Floor under the cargo drone's centre frame; 60 a year, outdoors. Full thrust pulls 2.0 kN down through the hook cradle. Millimetres from the centre, front is −y:

- M5 frame posts: (±205,0), (0,±205), (±79.2,±118.8), (±118.8,±79.2), (±165.5,±205.1), (±205.1,±165.5)
- M5: cradle (±52,±119), tray hangers (±128,±247), battery boxes (±220,±247), arm posts (±252.4,±252.4)
- M6: 42 mm leg heads (±283,±255), screws 10 either side in y; antenna (238,−300)
- M8 eyes (±40,±170)
- On top, along y = ±255: a channel from leg to leg, 40 wide, 25 high, 3 thick, 610 long, held by the leg, hanger, box and arm post screws; it takes the legs' side load
- M4: camera (±28,−345±28), rangefinder (185±16,−300)
- Grommets: 14 mm at (0,−345) and (185,−300); 30 mm at (0,−150)
- Battery leads rise inside (±66,±66)
- Upright tabs: 2x20 at (±71,±160), 20 along y; 4x20 at (±110,0) and (±235,0), 20 along x
- Door cams, 4 thick, outer face x=272, sweep y −189 to −157 and 41 to 73; repeated half a turn round

Nearly everything here is a hole pattern in one plane, so I make it a flat plate: 4 mm 6061-T6, laser-cut and painted. One cut places every hole and slot without a jig.

The cradle bolts sit 27 mm from the nearest frame posts. A quarter of 2.0 kN there gives about 14 N m. Even if only a 40 mm strip works, that is 130 MPa, which 6061-T6 holds.

The corners widen to x = ±308, so the plate covers the whole of each leg head. An 80 mm wide tongue runs forward to y = −385 for the camera, and a smaller lobe carries rangefinder and antenna.

The battery leads get a 140 x 150 mm opening, which leaves room for an edge strip. Tab slots have 0.3 to 2 mm of play, and the cam slots are 5 x 38 mm.

Between the load paths I cut four windows of 120 x 130 mm and four of 84 x 50 mm. They save 0.8 kg. The smaller four lie in line with the legs, where the channels on top carry the side load past them.

The model, in build123d:

```python
"""Deck."""

import math
from functools import cache
from build123d import *

def sin(degrees):
    return math.sin(math.radians(degrees))


def cos(degrees):
    return math.cos(math.radians(degrees))


def tan(degrees):
    return math.tan(math.radians(degrees))


def four(x, y):
    return [(x, y), (-x, y), (-x, -y), (x, -y)]


def turned_by(point, degrees):
    return (point[0] * cos(degrees) - point[1] * sin(degrees), point[0] * sin(degrees) + point[1] * cos(degrees))


CLEAR = {3: 3.4, 4: 4.5, 5: 5.5, 6: 6.6, 8: 9.0}  # ISO 273 medium clearance holes
ARM_HEIGHT = 1020
ARMS = {"front left": -135, "front right": -45, "rear right": 45, "rear left": 135}
ARM_ROOT = 132
ROOT_TO = 270
ROOT_END_T = 16
ROOT_BOLT_Y = 28
ROOT_BOLT_XS = (ARM_ROOT + ROOT_END_T / 2, ROOT_TO - ROOT_END_T / 2)
LUG_AT = 205
ROOT_BOLTS = [(x, y) for x in ROOT_BOLT_XS for y in (ROOT_BOLT_Y, -ROOT_BOLT_Y)]
FRAME_BOLTS = [turned_by(at, a) for a in ARMS.values() for at in ROOT_BOLTS] + [turned_by((LUG_AT, 0), a) for a in range(0, 360, 90)]
DECK_TOP, DECK_T, DECK_X, DECK_Y, DECK_LOBE = -70, 4, 281, 285, (308, 228)
DECK_UNDER = DECK_TOP - DECK_T
DECK_WINDOW, DECK_WINDOW_AT, DECK_WAY = (120, 130), (197, 82), (140, 150, 20)
EYE_AT = (40, 170)  # DIN 580 M8 load fittings, for a bridle
SERVICE_HOLE_D, SERVICE_HOLE_AT, LEAD_HOLE_D = 30, (0, -150), 14  # ways for the thin leads
SLEEVE_POST_AT = 357
FOOT_OD = 40
SKID_X = 575
LEG_Y = 255
LEG_LEAN = 17.5
SKID_Z = FOOT_OD / 2 - ARM_HEIGHT
LEG_REACH = (DECK_UNDER - SKID_Z) / cos(LEG_LEAN)
LEG_X = SKID_X - LEG_REACH * sin(LEG_LEAN)
SOCKET_SCREW = 10
HANGER_AT = (128, 247)
BOX_FROM = 70
BOX_BOLT = (220, HANGER_AT[1])
BOX_TAB_W, BOX_TAB_Y = 20, 160  # two tabs stay the back wall in the deck
HASP_YS = (-165, 65)
CAM_FACE = 272
CAM_SLOT, CAM_SLOT_OFF = (5, 38, 1), -10
DIVIDER_T = 4
DIVIDER_TABS = (110, 235)
DIVIDER_TAB_W = 20
DIVIDER_PLAY = 0.3
CRADLE_BOLTS = four(52, 119)
GIMBAL_Y = -345
GIMBAL_SCREW = 28
GIMBAL_TONGUE = 40
RANGER_AT, RANGER_SCREW, WHIP_AT, SENSOR_LOBE = (185, -300), 16, (238, -300), (150, 265, -318)


def outline(corners):
    """A face through corners (x, y) or (x, y, radius)."""
    points, edges, ends = [Vector(*c[:2]) for c in corners], [], []
    for k, (p, corner) in enumerate(zip(points, corners)):
        radius = corner[2] if len(corner) > 2 else 0
        a, b = (points[k - 1] - p).normalized(), (points[(k + 1) % len(points)] - p).normalized()
        half = a.get_angle(b) / 2
        back = radius / tan(half)
        ends.append((p + a * back, p + (a + b).normalized() * (radius / sin(half) - radius), p + b * back))
    for k, (start, middle, end) in enumerate(ends):
        if (start - ends[k - 1][2]).length > 1e-6:
            edges.append(Edge.make_line(ends[k - 1][2], start))
        if (end - start).length > 1e-6:
            edges.append(Edge.make_three_point_arc(start, middle, end))
    return Face(Wire(edges))


def both_sides(half):
    """Corners of the right half, bottom to top, completed by those of the left half."""
    return half + [(-x, *rest) for x, *rest in reversed(half)]


def quarters(corners):
    """Corners of the first quadrant, completed all round."""
    top = both_sides(corners)
    return top + [(-x, -y, *rest) for x, y, *rest in top]


def holes(d, places):
    with Locations(*places):
        Circle(d / 2, mode=Mode.SUBTRACT)


def oblong(length, width, radius, at=(0, 0)):
    return outline([(at[0] + x, at[1] + y, radius) for x, y in four(length / 2, width / 2)])


SOCKET_SCREWS = [(x, y + dy) for x, y in four(LEG_X, LEG_Y) for dy in (SOCKET_SCREW, -SOCKET_SCREW)]
ARM_POSTS = [turned_by((SLEEVE_POST_AT, 0), a) for a in ARMS.values()]
GIMBAL_SCREWS = [(x, GIMBAL_Y + y) for x, y in four(GIMBAL_SCREW, GIMBAL_SCREW)]
RANGER_SCREWS = [(RANGER_AT[0] + x, RANGER_AT[1]) for x in (RANGER_SCREW, -RANGER_SCREW)]


def divider_slots():
    return [oblong(DIVIDER_TAB_W + 2 * DIVIDER_PLAY, DIVIDER_T + DIVIDER_PLAY, 0.2, (x, 0)) for x in DIVIDER_TABS]


@cache
def make_deck():
    lobe_x, lobe_y = DECK_LOBE
    with BuildPart() as deck:
        with BuildSketch():
            add(outline(quarters([(DECK_X, lobe_y - 24, 12), (lobe_x, lobe_y, 12), (lobe_x, DECK_Y, 20)])))
            add(outline(both_sides([(GIMBAL_TONGUE, GIMBAL_Y - GIMBAL_TONGUE, 10), (GIMBAL_TONGUE, GIMBAL_Y + 20, 30), (2 * GIMBAL_TONGUE, -DECK_Y)])))
            left, right, front = SENSOR_LOBE
            add(outline([(left - 20, -DECK_Y), (left + 10, front, 15), (right, front, 15), (right + 20, -DECK_Y)]))
            for at in four(*DECK_WINDOW_AT):
                add(oblong(*DECK_WINDOW, 16, at), mode=Mode.SUBTRACT)
            for at in four(60, 243):
                add(oblong(84, 50, 16, at), mode=Mode.SUBTRACT)
            add(oblong(*DECK_WAY), mode=Mode.SUBTRACT)
            for angle in (0, 180):
                slots = [oblong(*CAM_SLOT, (CAM_FACE - CAM_SLOT[0] / 2, y + CAM_SLOT_OFF)) for y in HASP_YS]
                slots += [oblong(DECK_T, BOX_TAB_W + 2, 0.5, (BOX_FROM + DECK_T / 2 - 0.2, y)) for y in (BOX_TAB_Y, -BOX_TAB_Y)]
                slots += divider_slots()
                add([slot.rotate(Axis.Z, angle) for slot in slots], mode=Mode.SUBTRACT)
            holes(CLEAR[5], FRAME_BOLTS + ARM_POSTS + CRADLE_BOLTS + four(*HANGER_AT) + four(*BOX_BOLT))
            holes(CLEAR[6], SOCKET_SCREWS + [WHIP_AT])
            holes(CLEAR[8], four(*EYE_AT))
            holes(CLEAR[4], GIMBAL_SCREWS + RANGER_SCREWS)
            holes(SERVICE_HOLE_D, [SERVICE_HOLE_AT])
            holes(LEAD_HOLE_D, [(0, GIMBAL_Y), RANGER_AT])
        extrude(amount=DECK_T)
    return deck.part


result = make_deck()
```
